This housing carries a robot's forearm drive (J4) above its elbow axis (J3).

Datum, mm: J3 axis on the centre plane; x along the forearm, z up, y along J3.

- J3 gearbox case: flange Ø159 bears at y −82, body Ø126 beyond; 16 M6 on Ø145. Peak 850 N·m.
- J3 motor: face y −50, pilot Ø70, four M6 on Ø90.
- J4, along x at z 205: gearbox ring Ø110 bears at x 167, 12 M5 on Ø100 from behind. Its Ø142 flange turns in front. Peak 213 N·m.
- Rear cover: x 78, pilot Ø124, six M4 on Ø135.
- J4 pinion carrier, from below at x 125: face z 58, pilot Ø56, four M5 on Ø82.
- Stop pin: Ø20, 35 deep from 89/−88/42; 11 kN across it, 21 out.
- Junction box: 115/126/97, M4 on 56 × 54.
- Plug guard: 118/−74/50, two M4 16 apart, sloping 22°.
- Locating pins, pressed in: J3 gearbox, Ø4 × 6 at 72.5/−82/0; J4 gearbox, Ø3 × 3.5 at 167/0/155.
- Pads on top of the drum: z 301, four M6 on 46 × 44 about x 133, left free.
- J4's bevel gears run in grease.
- 400 yearly.

Two crossed axes, a grease room and a cable junction call for a hollow casting. A356 keeps the weight on the shoulder low, and sand casting suits the volume. Cores shape drum, waist and hub.

The drum round J4 is closed as a grease room. The waist below has 8 mm walls and stays dry and open underneath; a tube cast round the pinion carrier keeps grease out of it.

The J4 gearbox bolts to a 10 mm wall inside the drum, between x 157 and 167, so its screws are reached from the rear opening. A gusset carries the waist out from the J3 hub.

The stop pin governs its boss: 11,000 / (20 × 35) × (1 + 6 × 38.5 / 35) = 120 MPa at the mouth, of the roughly 170 MPa that the heat-treated alloy can bear. A web therefore ties the boss to the hub. Its hole goes right through, so a bent pin can be driven out from behind.

The model, in CadQuery:

```python
"""Elbow housing."""

import math
import cadquery as cq

X, Y, Z = cq.Vector(1, 0, 0), cq.Vector(0, 1, 0), cq.Vector(0, 0, 1)


class Holes:
    """A pattern of like holes: their mouths, the way these face, a counterbore (diameter, depth), how far a port runs on below its thread, and a fine pitch."""

    def __init__(self, at, out, d, depth, kind="drilled", sunk=(), run=0, fine=0):
        self.at, self.out, self.d, self.depth = at, out, d, depth
        self.kind, self.sunk, self.run, self.fine = kind, sunk, run, fine

    @property
    def pitch(self):
        return self.fine or PITCH[self.d]


class Seat:
    """Machined bores on one axis, as (diameter, depth below the mouth), the widest first; entered: the inner steps that have a lead-in too."""

    def __init__(self, at, out, steps, lead=0.8, entered=()):
        self.at, self.out, self.steps, self.lead, self.entered = at, out, steps, lead, entered


class ELBOW_SERVO:
    """An AC servo motor: pilot and screw circle. J3: 1 kW."""
    pilot = 70
    circle = 90


class RV3:
    """A two-stage cycloidal reducer."""
    body = 126
    flange = 159
    circle = 145
    count = 16


class SW4:
    """A hollow strain-wave unit, measured from the back of its flange."""
    flange = 142
    ring = 110
    length = 40
    ring_circle = 100
    ring_count = 12


def across(axis):
    return (Y, Z) if abs(axis.x) > 0.9 else (X, Z) if abs(axis.y) > 0.9 else (X, Y)


def evenly(count, first=0):
    return tuple(first + 360 * k / count for k in range(count))


def circle(centre, axis, d, angles):
    u, v = across(axis)
    return [cq.Vector(centre) + (u * math.cos(math.radians(a)) + v * math.sin(math.radians(a))) * (d / 2) for a in angles]


def grid(centre, axis, wide, high):
    u, v = across(axis)
    return [cq.Vector(centre) + u * (i * wide / 2) + v * (j * high / 2) for i, j in ((1, 1), (-1, 1), (-1, -1), (1, -1)) if (wide or i > 0) and (high or j > 0)]


def ports(at, out, run):
    """Ports for taper plugs, M12 x 1.5."""
    return Holes([cq.Vector(p) for p in at], out, 12, 14, "tapped", run=run, fine=1.5)


def dowel_hole(centre, out, d, angle, dowel):
    """The tight hole for the dowel that clocks a reducer, on a circle about its axis."""
    shank, long = dowel
    return Holes(circle(centre, out, d, [angle]), out, shank - DOWEL_PRESS, long + 0.5, "reamed")


def box(u0, u1, v0, v1, r=0):
    return [(u0, v0, r), (u1, v0, r), (u1, v1, r), (u0, v1, r)]


RISE = 205                      # J3 to the J4 line
DRAFT, STOCK = 1.2, 3           # sand casting: degrees, and machining stock
PITCH = {3: 0.5, 4: 0.7, 5: 0.8, 6: 1, 8: 1.25, 10: 1.5, 12: 1.75}
CLEAR = {3: 3.4, 4: 4.5, 5: 5.5, 6: 6.6, 8: 9, 10: 11, 12: 13}
MAIN_DOWEL, WRIST_DOWEL = (4, 6), (3, 3.5)      # shank diameter and length; one at each face of each reducer
DOWEL_PRESS = 0.01
MARK_L = 12
STOP3_SHANK = 20
STOP3_COLLAR = (24, 2)
HUB_R, HUB_Y, COWL3_Y, COWL3_SLANT, MOTOR3_Y = 87, -98, 34, 22, -50
DRUM4_R, DRUM4_X = 91, (78, 203)
WAIST_ROWS = [(55, 14, 180, -70, 108, 22, 16), (74, 40, 197, -68, 122, 22, 16), (104, 68, 200, -64, 120, 24, 18), (134, 78, 200, -69, 110, 24, 20), (164, 84, 200, -79, 98, 22, 22), (194, 92, 198, -86, 86, 18, 18)]
ALU_WALL = 7
OUT4_X, WALL4_X, SOLE_Z = 207, 157, 58      # J4 output face, back of its wall, face for the pinion carrier
APEX_X = 125
CARRIER_D = 96
CARRIER_PILOT = 56
SOLE_WINDOW = box(96, 180, 58, 104, 10)
SOLE_R, WALL4_FACE, REAR4_FACE, MOTOR3_FACE = CARRIER_D / 2 + 1, 114, 166, 116   # machined
STOP3_AT, STOP3_BOSS, STOP3_WEB = (89, HUB_Y + 8, 42), 19, (46, 36)      # the boss is webbed to the hub: radius of the web's far end, and how far out that lies
GUSSET, GUSSET_Y = [(50, -24), (82, -24), (104, 26, 40), (146, 57), (146, 66), (50, 66)], (-70, -52)    # carries the waist out from the hub
DRUM_BOSS, DRUM_PADS, DRUM_PAD_Z = (134, -75, RISE + 65), (110, 156), RISE + 96
GUARD_AT = (118, -74, 50)
GUARD_SLOPE = 22
GUARD_PITCH = 16
GUARD_WAY = cq.Vector(math.cos(math.radians(GUARD_SLOPE)), 0, -math.sin(math.radians(GUARD_SLOPE)))
JUNCTION_AT = (115, 126, 97)
JUNCTION_PITCH = (56, 54)
JUNCTION_FACE = 22
COVER4_PILOT = 124
CASE3_SEAT = Seat((0, HUB_Y, 0), -Y, [(RV3.flange + 1, 16), (RV3.body, 28), (42, 35), (34, 50)], entered=(1, 2))
CASE3_TAPS = Holes(circle((0, HUB_Y + 16, 0), Y, RV3.circle, evenly(RV3.count, 11.25)), -Y, 6, 14, "tapped")
MOTOR3_SEAT = Seat((0, MOTOR3_Y, 0), Y, [(ELBOW_SERVO.pilot, 3.5)])
MOTOR3_TAPS = Holes(circle((0, MOTOR3_Y, 0), Y, ELBOW_SERVO.circle, evenly(4, 45)), Y, 6, 13, "tapped")
MOUTH4_SEAT = Seat((DRUM4_X[1], 0, RISE), X, [(SW4.flange + 8, 14)])
RING4_SEAT = Seat((OUT4_X - SW4.length + 5, 0, RISE), X, [(SW4.ring, 5), (86, 20)])
RING4_HOLES = Holes(circle((OUT4_X - SW4.length, 0, RISE), X, SW4.ring_circle, evenly(SW4.ring_count, 15)), X, CLEAR[5], 16)
COVER4_SEAT = Seat((DRUM4_X[0], 0, RISE), -X, [(COVER4_PILOT, 18)], 1)
COVER4_TAPS = Holes(circle((DRUM4_X[0], 0, RISE), X, 135, evenly(6)), -X, 4, 9, "tapped")
CARRIER_SEAT = Seat((APEX_X, 0, SOLE_Z), -Z, [(CARRIER_PILOT, 20)], 1)
CARRIER_TAPS = Holes(circle((APEX_X, 0, SOLE_Z), Z, 82, evenly(4)), -Z, 5, 9.5, "tapped")
STOP3_HOLE = Holes([cq.Vector(STOP3_AT)], -Y, STOP3_SHANK, GUSSET_Y[1] - STOP3_AT[1] + 2, "reamed", sunk=(STOP3_COLLAR[0] + 1, STOP3_COLLAR[1]))
CASE3_DOWEL = dowel_hole((0, HUB_Y + 16, 0), -Y, RV3.circle, 0, MAIN_DOWEL)
RING4_DOWEL = dowel_hole((OUT4_X - SW4.length, 0, RISE), X, SW4.ring_circle, 270, WRIST_DOWEL)
GREASE3_TAP = ports([cq.Vector(MOTOR3_SEAT.at) - Z * 49], Y, 9)      # J3 grease inlet
DRUM_TAP = ports([DRUM_BOSS], -Y, 24)       # inlet of the J4 gear case, which holds 1.1 l of grease; the outlet is in the elbow cover
DRUM_PAD_TAPS = Holes([p for x in DRUM_PADS for p in grid((x, 0, DRUM_PAD_Z), Z, 0, 44)], Z, 6, 9, "tapped")
JUNCTION_TAPS = Holes(grid(JUNCTION_AT, Y, *JUNCTION_PITCH), Y, 4, 8, "tapped")
GUARD_TAPS = Holes([cq.Vector(GUARD_AT) + GUARD_WAY * (k * GUARD_PITCH) for k in (0, 1)], -Y, 4, 10, "tapped")
ELBOW_MARKS = [((2.5 - HUB_R, HUB_Y, 0), -Y, -X), ((DRUM4_X[1], DRUM4_R - 9, RISE), X, Y)]


def outline(corners):
    """A closed wire from corners (u, v) or (u, v, radius)."""
    points, ends = [cq.Vector(c[0], c[1]) for c in corners], []
    for k, (p, corner) in enumerate(zip(points, corners)):
        r = corner[2] if len(corner) > 2 else 0
        if not r:
            ends.append((p,))
            continue
        a, b = (points[k - 1] - p).normalized(), (points[(k + 1) % len(points)] - p).normalized()
        half = a.getAngle(b) / 2
        ends.append((p + a * (r / math.tan(half)), p + (a + b).normalized() * (r * (1 / math.sin(half) - 1)), p + b * (r / math.tan(half))))
    work = cq.Workplane("XY").moveTo(ends[0][0].x, ends[0][0].y)
    for k, end in enumerate(ends):
        if k and (end[0] - ends[k - 1][-1]).Length > 1e-6:
            work = work.lineTo(end[0].x, end[0].y)
        if len(end) > 1:
            work = work.threePointArc((end[1].x, end[1].y), (end[2].x, end[2].y))
    return work.close().val()


def hull(a, ra, b, rb):
    """Two circles and the tangents between them."""
    way = math.atan2(b[1] - a[1], b[0] - a[0])
    side = math.acos((ra - rb) / math.hypot(b[0] - a[0], b[1] - a[1]))

    def on(c, r, angle):
        return c[0] + r * math.cos(angle), c[1] + r * math.sin(angle)

    return (
        cq.Workplane("XY")
        .moveTo(*on(a, ra, way + side))
        .threePointArc(on(a, ra, way + math.pi), on(a, ra, way - side))
        .lineTo(*on(b, rb, way - side))
        .threePointArc(on(b, rb, way), on(b, rb, way + side))
        .close()
        .val()
    )


def plane(axis, at=0):
    """The drawing plane across an axis: (y, z) across X, (x, z) across Y, (x, y) across Z."""
    u, v = across(axis)
    return cq.Plane(axis * at, u, u.cross(v))


def placed(wire, on):
    """A workplane with a wire ready to extrude or revolve."""
    return cq.Workplane(on).add(wire.moved(cq.Location(on))).toPending()


def prism(shape, axis, start, end, taper=0):
    """Extrudes an outline from one station to another; with taper it narrows on the way."""
    on = plane(axis, start)
    wire = outline(shape) if isinstance(shape, list) else shape
    return placed(wire, on).extrude((axis * (end - start)).dot(on.zDir), taper=taper)


def turn(profile, axis=Z, centre=(0, 0, 0)):
    """Revolves corners (radius, station along the axis)."""
    out = -Z if abs(axis.y) > 0.9 else -across(axis)[0]
    on = cq.Plane(cq.Vector(centre), out, out.cross(axis))
    return placed(outline(profile), on).revolve(360, (0, 0, 0), (0, 1, 0))


def rod(d, start, end, axis=Z, centre=(0, 0, 0)):
    return turn(box(0, d / 2, start, end), axis, centre)


def boss(tip, out, r, length, edge=2):
    """A cast boss, drafted, with a rounded rim."""
    return turn([(0, -length), (r + length * 0.04, -length), (r, 0, edge), (0, 0)], out, tip)


def blend(body, feature, r):
    """Joins a feature to the body and fillets the joint."""
    old = cq.Compound.makeCompound(body.edges().vals() + feature.edges().vals())
    return (
        body.union(feature)
        .edges()
        .filter(lambda e: old.distance(cq.Vertex.makeVertex(*e.positionAt(0.5).toTuple())) > 0.01)
        .fillet(r)
    )


def drill_size(holes):
    return round(holes.d - holes.pitch, 1) if holes.kind == "tapped" else round(holes.d, 1) - 0.25 * (holes.kind == "reamed")


def drill_depth(holes):
    return holes.depth + (holes.run or (3 * holes.pitch if holes.kind == "tapped" else holes.kind == "reamed"))


def drill(body, *patterns):
    """Cuts patterns of holes. Threads stand at their major diameter, with the tap drill's run-on below."""
    tools = []
    for holes in patterns:
        r, core, deep = holes.d / 2, drill_size(holes) / 2, drill_depth(holes)
        mouth = [(holes.sunk[0] / 2, 2), (holes.sunk[0] / 2, -holes.sunk[1]), (r, -holes.sunk[1])] if holes.sunk else [(r, 2)]
        end = [(r, -holes.depth)] + ([(core, -holes.depth), (core, -deep)] if core < r else [])
        profile = [(0, 2)] + mouth + end + [(0, -deep - 0.6 * core)]
        tools += [turn(profile, holes.out, p).val() for p in holes.at]
    return body.cut(cq.Workplane("XY").newObject(tools))


def bore(body, *seats):
    """Cuts stepped seats, each with a lead-in chamfer."""
    for seat in seats:
        profile, top = [(0, STOCK + 1), (seat.steps[0][0] / 2 + seat.lead, STOCK + 1)], 0
        for k, (d, depth) in enumerate(seat.steps):
            lead = seat.lead * (k in (0, *seat.entered))
            profile += [(d / 2 + lead, -top)] * bool(lead) + [(d / 2, -top - lead)] * bool(top + lead) + [(d / 2, -depth)]
            top = depth
        body = body.cut(turn(profile + [(0, -top)], seat.out, seat.at))
    return body


def face_off(body, at, out, d, stock=STOCK + 3):
    """Machines a round face."""
    return body.cut(rod(d, 0, stock, out, at))


def notch(body, *marks, wide=4):
    """Cuts zero marks: a square notch in a face, from a place out over the rim. At an axis's zero, one gauge key lies in the notches of both its links."""
    for at, out, way in marks:
        on = cq.Plane(cq.Vector(at) - out * wide, way, out)
        body = body.cut(placed(hull((0, 0), wide / 2, (MARK_L, 0), wide / 2), on).extrude(wide + 1))
    return body


def section(u0, u1, v0, v1, radii):
    """A rounded outline whose sides lean in from the parting at v = 0; radii run counter-clockwise from (u1, v1)."""
    t = math.tan(math.radians(DRAFT))
    return outline([(u1, 0), (u1 - t * v1, v1, radii[0]), (u0 + t * v1, v1, radii[1]), (u0, 0), (u0 - t * v0, v0, radii[2]), (u1 + t * v0, v0, radii[3])])


def eased(rows, count):
    """Rows at even steps, on curves that pass through the given ones and never overshoot them."""
    rates = [[(v - u) / (b[0] - a[0]) for u, v in zip(a, b)] for a, b in zip(rows, rows[1:])]
    slopes = [rates[0], *([2 * p * q / (p + q) if p * q > 0 else 0 for p, q in zip(a, b)] for a, b in zip(rates, rates[1:])), rates[-1]]
    for i in range(count):
        s = rows[0][0] + (rows[-1][0] - rows[0][0]) * i / (count - 1)
        k = max(k for k in range(len(rows) - 1) if rows[k][0] <= s)
        h = rows[k + 1][0] - rows[k][0]
        t = (s - rows[k][0]) / h
        yield [(1 + 2 * t) * (1 - t) ** 2 * a + t * (1 - t) ** 2 * h * p + t * t * (3 - 2 * t) * b + t * t * (t - 1) * h * q for a, b, p, q in zip(rows[k], rows[k + 1], slopes[k], slopes[k + 1])]


def neck(rows, wall=0):
    """Lofts the waist through its rows, or its inside at a wall's depth."""
    wires = [
        section(x0 + wall, x1 - wall, y0 + wall, y1 - wall, [max(r - wall, 4) for r in (far, min(far, 26), near, near)]).moved(cq.Location(plane(Z, z)))
        for z, x0, x1, y0, y1, near, far in rows
    ]
    return cq.Workplane(obj=cq.Solid.makeLoft(wires))


def elbow_skin():
    slant = math.radians(COWL3_SLANT)
    cowl = cq.Plane(Y * COWL3_Y, Z, cq.Vector(-math.sin(slant), math.cos(slant), 0))
    hub = turn([(0, HUB_Y - STOCK), (HUB_R - 2, HUB_Y - STOCK, 3), (HUB_R + 0.5, 0, 200), (HUB_R - 1.5, 80), (0, 80)], Y)
    hub = hub.cut(cq.Workplane(cowl).rect(400, 400).extrude(200))

    skin = turn([(0, DRUM4_X[0] - STOCK), (DRUM4_R - 2, DRUM4_X[0] - STOCK, 17), (DRUM4_R + 1, 140, 600), (DRUM4_R - 2, DRUM4_X[1] + STOCK, 7), (0, DRUM4_X[1] + STOCK)], X, (0, 0, RISE))
    skin = blend(skin, neck(eased(WAIST_ROWS, 12)), 30)
    skin = skin.union(hub)
    skin = blend(skin, boss(DRUM_BOSS, -Y, 11, 34), 4)
    skin = skin.union(prism(GUSSET, Y, GUSSET_Y[1], GUSSET_Y[0], DRAFT))
    stop = STOP3_AT[::2]
    web = [c * STOP3_WEB[1] / math.hypot(*stop) for c in stop]
    skin = skin.union(prism(hull(web, STOP3_WEB[0] + 1, stop, STOP3_BOSS + 1), Y, GUSSET_Y[1] - 1, STOP3_AT[1], DRAFT))
    for x in DRUM_PADS:
        pad = box(x - 9, x + 9, RISE + 70, DRUM_PAD_Z + 3, 2)
        skin = skin.union(prism(pad, Y, 0, -31, DRAFT).union(prism(pad, Y, 0, 31, DRAFT)))
    first, second = [(p.x, p.z) for p in GUARD_TAPS.at]
    skin = skin.union(prism(hull(first, 8, second, 8), Y, GUSSET_Y[1] - 1, GUARD_AT[1], DRAFT))
    for p in JUNCTION_TAPS.at:
        skin = skin.union(boss(p + Y * 2, Y, 8, 26))
    return skin


def elbow_room():
    inside = DRUM4_R - ALU_WALL - 2
    waist = (
        neck(eased(WAIST_ROWS, 12), ALU_WALL + 1)
        .intersect(prism([(-120, SOLE_Z + 15), (130, SOLE_Z + 15), (130, 160), (40, 160), (40, 120), (-120, 120)], X, 86, 220))
        .union(prism(SOLE_WINDOW, Z, 35, 85))
        .cut(prism(hull((70, 0), CARRIER_PILOT / 2 + 8, (APEX_X, 0), CARRIER_PILOT / 2 + 8), Z, 35, 170))
        .cut(rod(2 * DRUM4_R - 2, 70, 230, X, (0, 0, RISE)))
    )
    return (
        turn([(0, 50), (59, 50), (59, 93), (inside, 93, 8), (inside, WALL4_X, 6), (64, WALL4_X, 3), (60, WALL4_X - 2), (40, WALL4_X - 2), (40, 172), (64, 172, 3), (66, 167, 3), (inside - 2, 167, 5),
              (inside - 2, 188, 3), (72, 191), (72, 225), (0, 225)], X, (0, 0, RISE))
        .union(waist)
        .union(turn([(0, 35), (CARRIER_PILOT / 2 - 3, 35), (CARRIER_PILOT / 2 - 3, 73), (CARRIER_PILOT / 2 + 1, 77), (CARRIER_PILOT / 2 + 1, 135), (0, 135)], Z, (APEX_X, 0, 0)))
        .union(turn([(0, -115), (77, -115), (77, -85), (60, -85), (60, -73, 2), (14, -73), (14, MOTOR3_Y + 2), (HUB_R - 9, MOTOR3_Y + 2, 6), (HUB_R - 9, 115), (0, 115)], Y))
        .union(prism(box(40, 110, -50, SOLE_Z - 7), Y, MOTOR3_Y + 8, 85))
    )


elbow = elbow_skin().cut(elbow_room())
elbow = face_off(elbow, (0, HUB_Y, 0), -Y, 2 * HUB_R + 4)
elbow = face_off(elbow, (0, MOTOR3_Y, 0), Y, MOTOR3_FACE)
elbow = face_off(elbow, (DRUM4_X[1], 0, RISE), X, 2 * DRUM4_R)
elbow = face_off(elbow, (DRUM4_X[0], 0, RISE), -X, REAR4_FACE)
elbow = face_off(elbow, (WALL4_X, 0, RISE), -X, WALL4_FACE)
elbow = elbow.cut(prism(hull((APEX_X, 0), SOLE_R, (APEX_X + 90, 0), SOLE_R), Z, SOLE_Z, SOLE_Z - 6))
for p in JUNCTION_TAPS.at:
    elbow = face_off(elbow, p, Y, JUNCTION_FACE)
elbow = elbow.cut(prism(box(90, 176, -40, 40), Z, DRUM_PAD_Z, DRUM_PAD_Z + 5))
elbow = bore(elbow, CASE3_SEAT, MOTOR3_SEAT, MOUTH4_SEAT, RING4_SEAT, COVER4_SEAT, CARRIER_SEAT)
elbow = drill(elbow, CASE3_TAPS, CASE3_DOWEL, MOTOR3_TAPS, RING4_HOLES, RING4_DOWEL, COVER4_TAPS, CARRIER_TAPS, STOP3_HOLE, GREASE3_TAP, DRUM_TAP, DRUM_PAD_TAPS, JUNCTION_TAPS, GUARD_TAPS)
elbow = notch(elbow, *ELBOW_MARKS)

result = elbow
```
